An insulator is needed between the ring and sleeve contacts of a stereo jack. The datum is its front face, on the jack's axis.

It sits on a knurled collar 7.6 mm across. In front are the ring contact's disc, 12.7 mm across, and the end of a nylon ring measuring 10 mm over its ribs. Behind is the sleeve contact, pressed down by a rivet rim 9 mm across, with roughly 400 N.

These strips pass or enter it:

- 0 and 180 degrees: arms 6.0 mm wide, inner faces at least 7.8 mm out
- 270 degrees: an arm 6.2 mm wide that starts to bend rearward 7.2 mm out
- 315 degrees: a tab 3.0 mm wide that dips in from behind, from 7.0 mm out
- 45 degrees: a solder lug that starts to bend 8.6 mm out

Circuits stay 0.4 mm apart. Our dies cut metal only. We build 100,000 jacks a year, with one each.

This wafer both insulates and spreads the rivet's force, so it must not creep. Phenolic laminate 0.5 mm thick does both, routed from sheet because the dies cannot cut it.

The 7.7 mm hole clears the knurl by 0.1 mm on diameter. Kept that small, the wafer covers the end of the nylon ring and carries the rim's force out to the plates beyond it.

At 17.2 mm across, the edge stops where the solder lug starts to bend. Four notches take the other strips, each 0.4 mm wider than its strip and with 0.6 mm corner radii. They start 6.8 mm from the axis, or 7.0 mm for the arm at 270 degrees.

The strips in the notches set the wafer's angle. The fingers beside the tab's notch are only about 1.1 mm wide at the root. That exceeds the thickness, but they should locate the wafer and carry no torque.

CAD program (OpenSCAD, mm):

```openscad
// Rear wafer.

$fn = 96;

KNURL_D = 7.6;
WAFER_T = 0.5;
WAFER_D = 17.2;
HOLE_PLAY = 0.1;
NOTCH_PLAY = 0.4;
NOTCH_R = 0.6;
TIP_W = 6.0;
ARM_W = 6.2;
KEY_W = 3.0;
// heading, width, length of the first leg
TIP_ARMS = [for (heading = [0, 180]) [heading, TIP_W, 7.0]];
RING_ARM = [270, ARM_W, 7.2];
KEY = [315, KEY_W, 7.0];
WAFER_HOLE = KNURL_D + HOLE_PLAY;
diameter = WAFER_D;
hole = WAFER_HOLE;
keyed_on = concat(TIP_ARMS, [RING_ARM, KEY]);

module notch(heading, width, leg) {
    rotate(heading)
        translate([leg - NOTCH_PLAY / 2, -(width + NOTCH_PLAY) / 2])
            offset(r = NOTCH_R)
                offset(delta = -NOTCH_R)
                    square([diameter / 2, width + NOTCH_PLAY]);
}

linear_extrude(height = WAFER_T)
    difference() {
        circle(d = diameter);
        circle(d = hole);
        for (arm = keyed_on)
            notch(arm[0], arm[1], arm[2]);
    }
```
